- The foot of a pump's stack of stages: it leads water from the base into the first impeller and carries the first chamber.
- Datum: the base's flat seat, out to 78 mm radius, and to 93 mm at the pin. Below it the base has a 132 mm bore, 12 mm deep, opening from a 122 mm throat.
- A 6 mm pin stands 5 mm proud of the seat at 83 mm radius and stops the part turning.
- The first chamber's foot stands at +12 mm, 240 mm outside; its bore is 237.1 mm for 7.5 mm up.
- A floating wear ring, 128 mm outside, lies on a flat face at +46 mm. A sheet cap holds it, 140 mm inside, with its rim rolled in between +35 and +37 mm.
- The impeller's eye, 110 mm outside, reaches down to +44 mm.
- Four tie straps hook under the rim, outside 107 mm radius.
- Chlorinated water to 80 °C. 1,500 a year.

This part joins a throat, a chamber and a wear ring on one axis, so I make it one piece. Investment casting in 316 gives the plate and its neck nearly to shape; the spigot, underside, lap and neck are then turned.

A 131.9 mm spigot, 10 mm long, centres it in the base's 132 mm bore and stays 2 mm off the bottom, so the plate bears on the flat seat. The water way narrows smoothly from 120 to 113 mm, which still clears the 110 mm eye.

The plate is 242 mm across, and its 12 mm thickness puts the chamber's foot at the right height. A 237 mm lap, 3.5 mm high, centres the chamber with 0.05 mm radial play.

The neck is solid from 113 to 140 mm diameter, which gives the floating ring a broad flat face. A groove 2 mm wide and 0.7 mm deep takes the cap's rolled rim. Below it the neck steps out by 1 mm in radius. A 6.5 mm hole, 6 mm deep, fits over the pin.

CAD program (build123d, mm):

```python
"""Inlet part. z = 0 is the face under the first chamber's foot, 12 mm above the base's flat seat."""

import math
from build123d import *

THROAT_R = 66
THROAT_BORE_R = 61
STACK_PIN_R = 83
STACK_PIN_HOLE = (6.5, 6)
INLET_T, INLET_SPIGOT, INLET_LAP, STACK_R = 12, 10, (6, 3.5), 121
LAP_R = 118.5
LAP_PLAY = 0.05
NECK_R = 70
NECK_Z = 34
NECK_BORE_R = 56.5
NECK_SEAT = 12
NECK_STEP = 1
NECK_GROOVE = (69.3, 23, 25)
CUT = Mode.SUBTRACT
FLIP = Rot(180, 0, 0)
INLET_PIN_PLACE = Pos(STACK_PIN_R, 0, -INLET_T) * FLIP


def rounded(points):
    """For each corner of a closed line its point, or the start, middle and end of its arc."""
    spots, result = [Vector(*point[:2]) for point in points], []
    for k, (spot, (_, _, *radius)) in enumerate(zip(spots, points)):
        if not any(radius):
            result.append([spot])
            continue
        back, ahead = ((spots[(k + step) % len(spots)] - spot).normalized() for step in (-1, 1))
        half = math.radians(back.get_angle(ahead)) / 2
        reach, bow = radius[0] / math.tan(half), radius[0] / math.sin(half) - radius[0]
        result.append([spot + back * reach, spot + (back + ahead).normalized() * bow, spot + ahead * reach])
    return result


def outline(*points, on=Plane.XZ):
    bends = rounded(points)
    with BuildSketch(on) as sketch:
        make_face([*[Edge.make_three_point_arc(*bend) for bend in bends if bend[1:]],
                   *[Edge.make_line(a[-1], b[0]) for a, b in zip(bends, [*bends[1:], bends[0]]) if (a[-1] - b[0]).length > 1e-6]])
    return sketch.sketch


def turned(*points):
    with BuildPart() as body:
        revolve(outline(*points), Axis.Z)
    return body.part


def ring(inner, outer, height, z=0):
    return turned((inner, z), (outer, z), (outer, z + height), (inner, z + height))


def groove_in(wall, groove):
    """The room of a groove in a wall of this radius."""
    floor, low, high = groove
    return ring(*sorted((floor, wall + math.copysign(0.5, wall - floor))), high - low, low)


def copies(shape, places):
    return [place * shape for place in places]


def drills(places, d, depth, lead=1):
    """Drilled holes with their points; the places' z axes point out of the metal."""
    return copies(turned((0, lead), (d / 2, lead), (d / 2, -depth), (0, -depth - 0.3 * d)), places)


def inlet_body():
    spigot, low, (lap_w, lap_h), step = THROAT_R - LAP_PLAY, -INLET_T - INLET_SPIGOT, INLET_LAP, NECK_Z - NECK_SEAT
    with BuildPart() as inlet:
        add(turned((THROAT_BORE_R - 1, low), (spigot - 1, low), (spigot, low + 1), (spigot, -INLET_T), (STACK_R, -INLET_T), (STACK_R, 0), (LAP_R, 0),
                   (LAP_R, lap_h), (LAP_R - lap_w, lap_h), (LAP_R - lap_w - lap_h, 0, 2), (NECK_R + NECK_STEP, 0, 5), (NECK_R + NECK_STEP, step), (NECK_R, step),
                   (NECK_R, NECK_Z - 1), (NECK_R - 1, NECK_Z), (NECK_BORE_R, NECK_Z), (NECK_BORE_R, 0)))
        add(groove_in(NECK_R, NECK_GROOVE), mode=CUT)
    return inlet.part


with BuildPart() as inlet:
    add(inlet_body())
    add(drills([INLET_PIN_PLACE], *STACK_PIN_HOLE), mode=CUT)

result = inlet.part
```
